The rear of an airship's control surface tapers to a thin edge. This part is the skin of that taper.

Datum: the spar's front face, measured rearward, and the root end, measured outward.
- Rear edge: a straight line from 1,005 mm at the root to 700 mm at the tip, 2,580 mm out. A 10 mm tube lies inside it.
- Ahead of the taper the surface has flat fabric sides, 160 mm apart outside. These sides and the plywood ribs will be cut to suit.
- Ribs stand 0, 443, 1,280, 2,030 and 2,576 mm from the root.
- Air pressure about 120 Pa; the surface swings ±30°.
- Rain must not get in at the rear edge.
- Sixteen a year, as light as possible.

I make the whole taper from one sheet of 0.3 mm coated fabric that runs up one side, round the tube and back. That leaves no seam at the rear edge, where rain and flutter would work on it.

Each side slopes at 9.5°, so the taper takes 453 mm of cloth per side. At the tip that leaves about 245 mm of flat side in front of it for the spar. A slimmer 6° taper would need some 720 mm along the chord, more than the 700 mm that the tip has.

The slope is the same from root to tip, so the sheet lies flat for cutting and bends one way only. Opened out it is about 920 mm wide. Its ends are cut parallel to the ribs, and its front edges run parallel to the raked tube.

The part in build123d (millimetres):

```python
"""Trailing cover. Rearward is -y and outward is +z; the spar's front face lies at y = 3725, the root end at z = 2120."""

import math
from collections import namedtuple
from functools import cache
from build123d import *

FIN_TIP = 4700
LIGHT_SKIN = 0.3
FIN_HALF = 80
RUDDER_ROOT = 2120
RUDDER_TRAILING = ((2720, RUDDER_ROOT), (3025, FIN_TIP))
WEDGE_ANGLE = 9.5
TRAILING_TUBE_D = 10


def sin(a):
    return math.sin(math.radians(a))


def cos(a):
    return math.cos(math.radians(a))


def polar(r, a):
    return Vector(r * cos(a), r * sin(a))


def bearing_of(a, b):
    run = Vector(b) - Vector(a)
    return math.degrees(math.atan2(run.Y, run.X))


Fold = namedtuple("Fold", "plane start heading runs thickness")


def fold_line(fold, side=0):
    """The points of each run, on the left face (1), in the middle (0) or on the right face (-1)."""
    at, heading, off, runs = Vector(fold.start), fold.heading, side * fold.thickness / 2, []
    for run in fold.runs:
        if isinstance(run, tuple):
            angle, radius = run[0], math.copysign(run[1] + fold.thickness / 2, run[0])
            centre = at + polar(radius, heading + 90)
            runs.append([centre + polar(radius - off, heading - 90 + angle * k / 2) for k in range(3)])
            heading += angle
            at = centre + polar(radius, heading - 90)
        else:
            runs.append([at + polar(run * k, heading) + polar(off, heading + 90) for k in range(2)])
            at += polar(run, heading)
    return runs


def outline_of(runs, plane):
    with BuildSketch(plane) as sketch:
        with BuildLine():
            for run in runs:
                ThreePointArc(*run) if len(run) == 3 else Line(*run)
        make_face()
    return sketch.sketch


def folded(fold):
    """The sheet's section."""
    left, right = fold_line(fold, 1), fold_line(fold, -1)
    return outline_of([*left, *right, (left[0][0], right[0][0]), (left[-1][-1], right[-1][-1])], fold.plane)


TRAILING_RAKE = 90 - bearing_of(*RUDDER_TRAILING)
TRAILING_PLANE = Plane((0, *RUDDER_TRAILING[1]), x_dir=(-1, 0, 0), z_dir=(0, sin(TRAILING_RAKE), cos(TRAILING_RAKE)))


def edge_fold(plane, heading, flank, angle, tube):
    """A cover that runs along one flank, round the edge's tube and back; the edge lies on the plane's origin."""
    runs = [*flank, (180 - 2 * angle, tube / 2), *flank[::-1]]
    tip = fold_line(Fold(plane, (0, 0), heading, runs, LIGHT_SKIN))[len(flank)][1]
    return Fold(plane, (-tip.X, -tip.Y - LIGHT_SKIN / 2), heading, runs, LIGHT_SKIN)


def rise_to(tube, angle):
    """How much of the fin's half thickness a flank has to cover."""
    return FIN_HALF - LIGHT_SKIN / 2 - (tube + LIGHT_SKIN) / 2 * cos(angle)


TRAILING_FOLD = edge_fold(TRAILING_PLANE, 90 + WEDGE_ANGLE, [rise_to(TRAILING_TUBE_D, WEDGE_ANGLE) / sin(WEDGE_ANGLE)], WEDGE_ANGLE, TRAILING_TUBE_D)


@cache
def make_trailing_cover():
    with BuildPart() as cover:
        extrude(folded(TRAILING_FOLD), FIN_TIP, both=True)
        split(bisect_by=Plane.XY.offset(RUDDER_ROOT))
        split(bisect_by=Plane.XY.offset(FIN_TIP), keep=Keep.BOTTOM)
    return cover.part


result = make_trailing_cover()
```
